A hand pipette's lower end must hold the disposable tip, house piston and seal, and come off by hand for cleaning; 30,000 a year, autoclaved at 121 °C. From z = 0 at its end, the tip needs a cone 6.8 mm across, widening 0.07 mm per mm for 13 mm, and pushes up with 25 N; around it slides an ejector sleeve, bored 7.86 mm from z = 11.5 at its highest, widening 0.5° a side, opening to 11.6 mm at 74.5 and stopped at 101.5, with a 17.4 mm collar bore above. Inside, a 9 mm piston's end travels between z = 101.4 and 82, an O-ring seal needs a 12.3 mm bore from 102.4 to 105, a 14.6 mm washer brings 20 N of spring load at 106, a 15.3 mm stop sleeve moves above 115.4, and the handle offers M19 x 1 from 114.5 to a shoulder at 121.

Tip, piston and seal must share one axis and leak nowhere, so a single moulding holds all three. PVDF stands steam and ethanol, and the tip cone is formed in one piece of steel, so no parting line crosses its sealing face. At the cone's end the wall is 1.2 mm, and 25 N gives 25 / 20.9 mm² = 1.2 MPa.

The air passage is narrowest, 4 mm, at z = 25 and tapers open both ways, so two core pins meet there. Keeping it narrow limits the air that stretches under the liquid's weight. The cylinder starts at 9.3 mm to clear the piston; it ends 1.5 mm beyond the piston's lowest point.

Above, the bores step outward, so seal, washer and stop sleeve all drop in from the top. A 20° lead-in with rounded edges guides the O-ring. Outside, a step at z = 101.5 stops the ejector sleeve, and the M19 thread unscrews by hand.

The model, in FreeCAD:

```python
"""Barrel. Tip cone 1000 below, cylinder and seal seat above, M19 x 1 at the top."""

import FreeCAD as App
import Part
from FreeCAD import Vector
from math import radians, sin, tan

draft = 0.5
lean = tan(radians(draft))
play = 0.1
gate_room = 0.6
piston_d = 9
stroke = 16
blow_out = 3
travel = stroke + blow_out
tip_h = 76
cone_d = 6.8
cone_taper = 0.07
cone_h = 13
cone_seat = 9
barrel_z = tip_h - cone_seat
piston_z = 168
seal_z = 169.4
seal_h = 2.6
gland_d = 12.3
entry_h, entry_angle = 1, 20  # lead-in of the O-ring's bore, ISO 3601-2
entry_w, gland_z = entry_h * tan(radians(entry_angle)), seal_z + seal_h
washer_z = gland_z + entry_h
washer_d = 14.6
barrel_d = 19
land_z = 179.5
barrel_top_z = 188
waist_z = 92
cup_d = 15.3
adjust = 2
band_z = 162.5
band_h = 4


def profile(points, base=0):
    """Half section through (radius, height) points; a third number rounds that corner."""
    corners = [Vector(p[0], 0, p[1] - base) for p in points]
    edges = []
    last = corners[-1]
    for i, corner in enumerate(corners):
        if len(points[i]) == 3:
            radius = points[i][2]
            back = (corners[i - 1] - corner).normalize()
            ahead = (corners[i + 1] - corner).normalize()
            half = back.getAngle(ahead) / 2
            start = corner + back * (radius / tan(half))
            end = corner + ahead * (radius / tan(half))
            middle = corner + (back + ahead).normalize() * (radius / sin(half) - radius)
            edges.append(Part.makeLine(last, start))
            edges.append(Part.Arc(start, middle, end).toShape())
            last = end
        else:
            edges.append(Part.makeLine(last, corner))
            last = corner
    return Part.Face(Part.Wire(edges))


cone_r, shank_z, step_z = (cone_d + cone_h * cone_taper) / 2, barrel_z + cone_h, band_z + band_h + adjust
bore_r, waist_r, gland_r, washer_r, cup_r = piston_d / 2 + 0.15, 2, gland_d / 2, washer_d / 2 + 0.05, cup_d / 2 + play
barrel = profile([
    (cone_d / 2, barrel_z), (cone_r, shank_z), (cone_r + 61.5 * lean, 141.5), (5.5, 144), (5.5 + 25 * lean, step_z),
    (7.5, step_z), (7.55, washer_z - 1.3), (8.3, washer_z - 1.3), (8.4, land_z),
    (barrel_d / 2, land_z), (barrel_d / 2, barrel_top_z), (cup_r + 0.15, barrel_top_z), (cup_r, land_z + 1.5), (washer_r + 0.15, land_z + 1),
    (washer_r, washer_z), (gland_r + entry_w, washer_z, 0.2), (gland_r, gland_z, 0.5), (gland_r, seal_z), (bore_r + 24 * lean, seal_z),
    (bore_r, piston_z - travel - 1.5), (waist_r + 52 * lean, 143.5), (waist_r, waist_z), (waist_r + 25 * lean, barrel_z)], barrel_z)
barrel = barrel.revolve(Vector(0, 0, 0), Vector(0, 0, 1), 360)

# flat down to the thread's root, for the gate
barrel = barrel.cut(Part.makeBox(
    barrel_d + 2, barrel_d, barrel_top_z - barrel_z + 2,
    Vector(-barrel_d / 2 - 1, barrel_d / 2 - gate_room, -1)))

result = barrel
Part.show(result)
```
